A flat steel plate, 32 mm wide and 4 mm thick, runs up the face of each transformer limb. Glass tape is then wound tightly round limb and plate together. We need a cover for the plate, so that the tape does not bear on its steel edges.

With the limb's centre as datum, the plate's outer face is at y = 112.5 mm. The plate carries on behind the clamps at both ends, touching their webs. The clamps' facing edges are 435 mm apart, and the cover has to stay between them.

Outside it come up to 1.6 mm of tape, then at least 2 mm of oil, then the coil bore at y = 120. The cover carries nothing but the tape's pressure, in mineral oil at up to 105 °C. Yearly need: 3,000.

Pressboard suits hot oil and is softer than the plate's edge. A plain rectangle is enough, cut on a steel-rule die and glued to the plate before the core is built.

The strip is as wide as the plate, 32 mm, so the tape turns over the strip's edges and passes clear of the steel corners below. A thickness of 1 mm brings the face to y = 113.5. With 1.6 mm of tape on top, 4.9 mm remains to the coil bore, well over the 2 mm asked for.

The length is 433 mm, which leaves 1 mm to each clamp. The strip could not run on behind the clamps, because there the plate has to touch the web.

CAD program (CadQuery, mm):

```python
"""Face strip, lying flat: z = 0 is the glued face, at the brief's y = 112.5; z points away from the limb and y runs along it."""

import cadquery as cq

PACKETS = [(115, 110), (105, 155), (95, 175), (85, 190), (75, 200), (60, 215)]  # sheet width, depth over the packets
CORE_W = PACKETS[0][0]
WINDOW_H = 365
STRIP_W, STRIP_T = 32, 1
CLAMP_H = 50
CLAMP_LIFT = 5  # the upper clamps stand above their yoke's middle
FOOT_H = 16
PAD_T = 2
RISE = WINDOW_H + CORE_W  # between the yokes' middles
LOW_Z = FOOT_H + PAD_T + CORE_W / 2
TOP_Z = LOW_Z + RISE
HIGH_Z = TOP_Z + CLAMP_LIFT
length = STRIP_W
width = HIGH_Z - LOW_Z - CLAMP_H - 2
thickness = STRIP_T

result = cq.Workplane("XY").box(length, width, thickness, centered=(True, True, False))
```
